This body joins all air parts of a wrist vacuum unit. Supply is up to 7 bar; 1,500 a year. Origin: tool axis, level with the passages.

- Base: boss face at z = -4.6, with a 12 × 1.5 ring in a groove that reaches out to 16 mm, and a 9.73 mm hollow screw on the axis, its head's underside at 7.4 with a 9.5 × 1.5 ring; M3 × 16 screws at (±24, 0), base top at -8.6.
- Plug-in stems, 9.9 mm, 9 mm deep, 7.5 × 1.5 rings: supply from the rear (x = 16, mouth y = 43), sensor from the front (x = 0, mouth y = -34.6).
- Nozzle cartridge from the left (y = 17, mouth x = -18): 9.9 mm flange, 6.9 mm jet.
- All three are held by 0.8 mm fork clips from above, 2.8 mm inside the mouth.
- Valves, 13 mm square, on z = 5.4 at (11.5, 17) for the jet and (11.5, -15.5) for the needle: supply port 4 mm right, outlet 4 mm left, 2 × 1 rings, 2.2 mm tapping screws at ±4.3 in y.
- Release needle from the left (y = -15.5): M7 × 0.75, 3.5 × 1 ring, 1.5 mm seat at x = 3.

Four passages have to enter from three sides. Moulding in PA6-GF30 makes them with four slides, where a machined block would need a setting for each side. The mould parts through the passages' centre lines, and the slides are arranged so that none has to pass through another.

Material follows the bores as tubes, joined by a 2.4 mm web. The supply gallery is 4.4 mm in a 7.8 mm tube. That wall is thick for its bore, so the stress peaks at the inside: at 7 bar, 0.7 MPa × (3.9² + 2.2²) / (3.9² - 2.2²) = 1.4 MPa. The sockets, 10.2 mm in 14 mm, see about 2.3 MPa. Lugs round the mouths have 1.05 mm slots for the clips.

The needle needs thread, ring bore and seat in line, which tapered cores cannot give. Its passage is cored undersize, then thread, 5.1 mm bore and 1.5 mm seat are cut in one jig. A cored cone leads the ring in.

The valves' rings lie in recesses 0.75 mm deep that face up, so they stay put while the valves go on.

CAD program (build123d, mm):

```python
"""Ejector body. Origin: on the tool axis, level with the bores."""

import math
from build123d import *

SEAM_Z = 22.6
DRAFT, BORE_DRAFT = 1, 0.55
BASE_Z = 14
PORT_BOSS_Z = 18
FACE_GLAND = 1.15
M3_CLEAR = 3.4
GALLERY_X, JET_Y, THROTTLE_Y = 16, 17, -15.5
SOCKET_D, SOCKET_OD, SOCKET_DEPTH, SOCKET_L = 10.2, 14, 9, 11
ENTRY_D, ENTRY_L, MOUTH_D = 10.9, 3.4, 11.5  # an O-ring passes the clip's slot without touching its edges
INLET_MOUTH_Y, SENSOR_MOUTH_Y, EXHAUST_MOUTH_X, THROTTLE_MOUTH_X = 43, -34.6, -18, -30
LUG_W, LUG_L, LUG_H = 17.6, 5.4, 7.3
SLOT_AT, SLOT_W, SLOT_T = 2.8, 13.8, 1.05
SUCTION_D, SUCTION_END_X, JET_STOP_X, JET_BORE_D, FEED_D = 8.9, 1.8, 6.2, 7.05, 3
GALLERY_D, GALLERY_OD, GALLERY_STEP_D, GALLERY_STEP_Y = 4.4, 7.8, 5.6, 26
CHANNEL_D, CHANNEL_OD = 3.75, 7.4
SEAT_X, SEAT_D, THROTTLE_BORE_D, THROTTLE_OD = 3, 1.5, 5.1, 10.6
THROTTLE_CORED_D, THROTTLE_CORED_X = 4.7, -3  # the core stops short of the vacuum channel; bore and seat are drilled in line with the thread
THROTTLE_LEAD_IN = 1.8  # a cored cone leads the needle's O-ring into its bore
THROTTLE_D = 7
THROTTLE_CORE = 6.25
THROTTLE_TAPPED = 19
THROTTLE_DRILLED = 20.4
EYE_OD, EYE_D, EYE_TOP_Z, EYE_SEAL_D = 17.6, 10, 30, 13.8
PAD_X, PAD_L, PAD_W, PAD_Z, PAD_T = 11.5, 13, 13.6, 5.4, 2.6
PADS = [(PAD_X, JET_Y), (PAD_X, THROTTLE_Y)]
PORT_OFFSET, PORT_D = 4, 1.8
VALVE_SEAL_D, VALVE_SEAL_DEPTH = 4.3, 0.75  # the rings lie in the pads, which face up
PAD_RIM, PAD_RIM_W = 0.8, 5.4  # backs the outlet's ring at the pad's end
FEED_END_X = PAD_X - PORT_OFFSET + 1.2
VALVE_SCREW_Y = 4.3
VALVE_PILOT_D = 1.85
VALVE_BOSS_D = 4.8
VALVE_BOSS_Z = -2.2
LEGS, LEG_D, LEG_TOP = [(-24, 0), (24, 0)], 7.4, 3
WEB_T, WEB_X = 2.4, (-11, 3)
JET_L = 10.2
JET_PLAY = 0.4  # takes up the lengths of jet and receiver
JET_REAR_X = JET_STOP_X - JET_PLAY
JET_GAP = 1.5
RECEIVER_X = JET_REAR_X - JET_L - JET_GAP
RECEIVER_GLAND = (5, 7.1)  # its O-ring lies between a step in the body and the receiver's flange


def tan(degrees):
    return math.tan(math.radians(degrees))


def turned(profile, plane=Plane.XY):
    """A body of revolution about the plane's normal, from its outline as (radius, height)."""
    with BuildPart() as body:
        with BuildSketch(Plane(plane.origin, plane.x_dir, -plane.y_dir)):
            Polygon(*profile, align=None)
        revolve(axis=Axis(plane.origin, plane.z_dir))
    return body.part


def rod(steps, plane=Plane.XY):
    """A solid body of revolution through (diameter, height) steps."""
    return turned([(0, steps[0][1]), *[(d / 2, z) for d, z in steps if d], (0, steps[-1][1])], plane)


def tapped(d, core, thread_depth, drilled_depth):
    """The steps of a blind tapped hole, down to the drill's point."""
    return [(d, 0), (d, thread_depth), (core, thread_depth), (core, drilled_depth), (0, drilled_depth + core / 2 / tan(70))]


def narrowed(d, length):
    """The diameter that a cored bore has left after this length."""
    return d - 2 * length * tan(BORE_DRAFT)


INLET_MOUTH = Plane((GALLERY_X, INLET_MOUTH_Y, 0), (-1, 0, 0), (0, -1, 0))
SENSOR_MOUTH = Plane((0, SENSOR_MOUTH_Y, 0), (1, 0, 0), (0, 1, 0))
EXHAUST_MOUTH = Plane((EXHAUST_MOUTH_X, JET_Y, 0), (0, -1, 0), (1, 0, 0))
THROTTLE_MOUTH = Plane((THROTTLE_MOUTH_X, THROTTLE_Y, 0), (0, -1, 0), (1, 0, 0))
SOCKETS = [INLET_MOUTH, SENSOR_MOUTH, EXHAUST_MOUTH]


def ejector_bores():
    """Supply gallery, vacuum channel, nozzle bore and throttle bore as they are cored, each from its mouth."""
    socket = [(MOUTH_D, -1), (MOUTH_D, 0), (ENTRY_D, 0.5), (narrowed(ENTRY_D, ENTRY_L), ENTRY_L), (narrowed(SOCKET_D, ENTRY_L + 0.9), ENTRY_L + 0.9)]
    floor = (narrowed(SOCKET_D, SOCKET_DEPTH), SOCKET_DEPTH)
    step, end = INLET_MOUTH_Y - GALLERY_STEP_Y, INLET_MOUTH_Y - THROTTLE_Y + 1.5
    gallery = [floor, (GALLERY_STEP_D, SOCKET_DEPTH), (narrowed(GALLERY_STEP_D, step - SOCKET_DEPTH), step), (GALLERY_D, step + 0.5), (narrowed(GALLERY_D, end - step), end)]
    end = JET_Y - SENSOR_MOUTH_Y - 3
    channel = [floor, (CHANNEL_D, SOCKET_DEPTH), (narrowed(CHANNEL_D, end - SOCKET_DEPTH), end)]
    gland, step, rear, end = (x - EXHAUST_MOUTH_X for x in (RECEIVER_X - RECEIVER_GLAND[0], SUCTION_END_X, JET_STOP_X, FEED_END_X))
    nozzle = [(narrowed(SOCKET_D, gland), gland), (SUCTION_D, gland), (narrowed(SUCTION_D, step - gland), step), (JET_BORE_D + 0.9, step), (JET_BORE_D, step + 0.8),
              (JET_BORE_D, rear), (FEED_D, rear), (FEED_D, end)]
    with BuildPart() as nozzle_bore:
        add(rod(socket + nozzle, EXHAUST_MOUTH))
        with BuildSketch(EXHAUST_MOUTH.offset(rear)):  # the feed rises to the valve's outlet, so that no skin stands between this and the jet's bore
            Rectangle(FEED_D, JET_BORE_D, align=(Align.CENTER, Align.MAX))
            Circle(JET_BORE_D / 2, mode=Mode.INTERSECT)
        extrude(amount=end - rear)
    end = THROTTLE_CORED_X - THROTTLE_MOUTH_X
    throttle = [(THROTTLE_CORE, -1), (narrowed(THROTTLE_CORE, THROTTLE_DRILLED + 1), THROTTLE_DRILLED), (THROTTLE_CORED_D, THROTTLE_DRILLED + THROTTLE_LEAD_IN),
                (narrowed(THROTTLE_CORED_D, end - THROTTLE_DRILLED), end)]
    return [rod(socket + gallery, INLET_MOUTH), rod(socket + channel, SENSOR_MOUTH), nozzle_bore.part, rod(throttle, THROTTLE_MOUTH)]


def valve_ports():
    """Each valve's supply port and outlet, which run down from their rings' recesses into the bores."""
    with BuildPart() as ports:
        with Locations(*PADS), GridLocations(2 * PORT_OFFSET, 0, 2, 1):
            add(rod([(PORT_D, -SEAT_D / 2), (PORT_D, PAD_Z - VALVE_SEAL_DEPTH), (VALVE_SEAL_D, PAD_Z - VALVE_SEAL_DEPTH), (VALVE_SEAL_D, PAD_Z)]))
    return ports.part


def pad_outlines():
    """The two faces that carry the valves."""
    with BuildSketch() as pads:
        with Locations(*[(x - PAD_L / 2, y) for x, y in PADS]):
            RectangleRounded(PAD_L + 2.5, PAD_W, 0.6, align=(Align.MIN, Align.CENTER))
    return pads.sketch


def ejector_form():
    """The ejector body before its four bores are cored."""
    eye_top, eye_bottom = EYE_TOP_Z - SEAM_Z, PORT_BOSS_Z - SEAM_Z
    with BuildPart() as body:
        socket = [(SOCKET_OD, 1), (SOCKET_OD, SOCKET_L - 1.2), (SOCKET_OD - 2, SOCKET_L - 0.2)]
        step, end = INLET_MOUTH_Y - GALLERY_STEP_Y + 0.6, INLET_MOUTH_Y - THROTTLE_Y + 3.7
        add(rod([*socket, (GALLERY_OD + 1.6, SOCKET_L), (GALLERY_OD + 1.6, step), (GALLERY_OD, step + 0.8), (GALLERY_OD, end - 0.2), (0, end)], INLET_MOUTH))
        add(rod([*socket, (CHANNEL_OD, SOCKET_L), (CHANNEL_OD, JET_Y - SENSOR_MOUTH_Y)], SENSOR_MOUTH))
        end = PAD_X - PAD_L / 2 - EXHAUST_MOUTH_X
        add(rod([(SOCKET_OD, 1), (SOCKET_OD, end - 1.6), (JET_BORE_D + 2.8, end - 0.4)], EXHAUST_MOUTH))
        end = PAD_X - PAD_L / 2 - THROTTLE_MOUTH_X
        add(rod([(THROTTLE_OD, 0), (THROTTLE_OD, end - 3.6), (FEED_D + 2.4, end - 0.2)], THROTTLE_MOUTH))
        with BuildSketch():  # lugs for the clips, hollow screw's eye and legs grow both ways from the parting
            with Locations(*[Pos(s.origin + s.z_dir * LUG_L / 2) * Rot(Z=90 * abs(s.z_dir.X)) for s in SOCKETS]):
                RectangleRounded(LUG_W, LUG_L, 0.8)
        extrude(amount=LUG_H, both=True, taper=BORE_DRAFT)
        add(rod([(EYE_OD - 2 * -eye_bottom * tan(DRAFT), eye_bottom), (EYE_OD, 0), (EYE_OD - 2 * eye_top * tan(DRAFT), eye_top)]))
        with Locations(*LEGS):
            add(rod([(LEG_D - 2 * (SEAM_Z - BASE_Z) * tan(DRAFT), BASE_Z - SEAM_Z), (LEG_D, 0), (LEG_D - 2 * LEG_TOP * tan(DRAFT), LEG_TOP)]))
        with BuildSketch():
            Rectangle(LEGS[1][0] - LEGS[0][0], LEG_D - 1)
            with Locations((sum(WEB_X) / 2, (JET_Y + THROTTLE_Y) / 2)):
                Rectangle(WEB_X[1] - WEB_X[0], JET_Y - THROTTLE_Y)
        extrude(amount=WEB_T / 2, both=True)
        with BuildSketch(Plane.XY.offset(PAD_Z)):
            add(pad_outlines())
            with Locations(*[(x - PAD_L / 2, y) for x, y in PADS]):
                Rectangle(2 * PAD_RIM, PAD_RIM_W)
        extrude(amount=-PAD_T)
        with BuildSketch():  # the tubes under the pads rise to them
            with Locations((GALLERY_X, JET_Y)):
                Rectangle(GALLERY_OD, PAD_W + 1.2)
            with Locations((GALLERY_X, THROTTLE_Y + PAD_W / 2 + 0.6)):
                Rectangle(GALLERY_OD, PAD_W / 2 + 4.1, align=(Align.CENTER, Align.MAX))
        extrude(amount=PAD_Z - PAD_T)
        for (x, y), d, length in ((PADS[0], JET_BORE_D + 2.8, 3.6), (PADS[0], FEED_D + 2.8, 6.2), (PADS[1], FEED_D + 2.4, 6.2)):
            with BuildSketch(Plane.YZ.offset(x - PAD_L / 2 - 0.8)):
                with Locations((y, 0)):
                    Circle(d / 2)
                    Rectangle(d, PAD_Z - PAD_T, align=(Align.CENTER, Align.MIN))
            extrude(amount=length)
        with Locations(*PADS), GridLocations(0, 2 * VALVE_SCREW_Y, 1, 2):
            add(rod([(narrowed(VALVE_BOSS_D, -VALVE_BOSS_Z), VALVE_BOSS_Z), (narrowed(VALVE_BOSS_D, PAD_T - PAD_Z), PAD_Z - PAD_T)]))
            Hole(VALVE_PILOT_D / 2)
        add(valve_ports(), mode=Mode.SUBTRACT)
        with Locations(*LEGS):
            Hole(M3_CLEAR / 2)
        upper = eye_top - FACE_GLAND
        add(rod([(narrowed(EYE_D, eye_bottom), eye_bottom), (EYE_D, 0), (narrowed(EYE_D, -upper), upper), (EYE_SEAL_D, upper), (EYE_SEAL_D, eye_top)]), mode=Mode.SUBTRACT)
        with BuildSketch():
            with Locations(*[Pos(s.origin + s.z_dir * SLOT_AT) * Rot(Z=90 * abs(s.z_dir.X)) for s in SOCKETS]):
                Rectangle(SLOT_W, SLOT_T)
        extrude(amount=LUG_H, both=True, taper=-BORE_DRAFT, mode=Mode.SUBTRACT)
    return body.part


THROTTLE_BORE_L = SEAT_X - THROTTLE_MOUTH_X - (THROTTLE_BORE_D - SEAT_D) / 2 / tan(59)
SEAT_BORE_L = FEED_END_X - PORT_D / 2 - THROTTLE_MOUTH_X

with BuildPart() as body:
    add(ejector_form())
    add(ejector_bores(), mode=Mode.SUBTRACT)
    add(rod(tapped(THROTTLE_D, THROTTLE_CORE, THROTTLE_TAPPED, THROTTLE_DRILLED), THROTTLE_MOUTH), mode=Mode.SUBTRACT)
    add(rod([(THROTTLE_BORE_D, 0), (THROTTLE_BORE_D, THROTTLE_BORE_L), (SEAT_D, SEAT_X - THROTTLE_MOUTH_X), (SEAT_D, SEAT_BORE_L), (0, SEAT_BORE_L + SEAT_D / 2 / tan(59))],
            THROTTLE_MOUTH), mode=Mode.SUBTRACT)

result = body.part
```
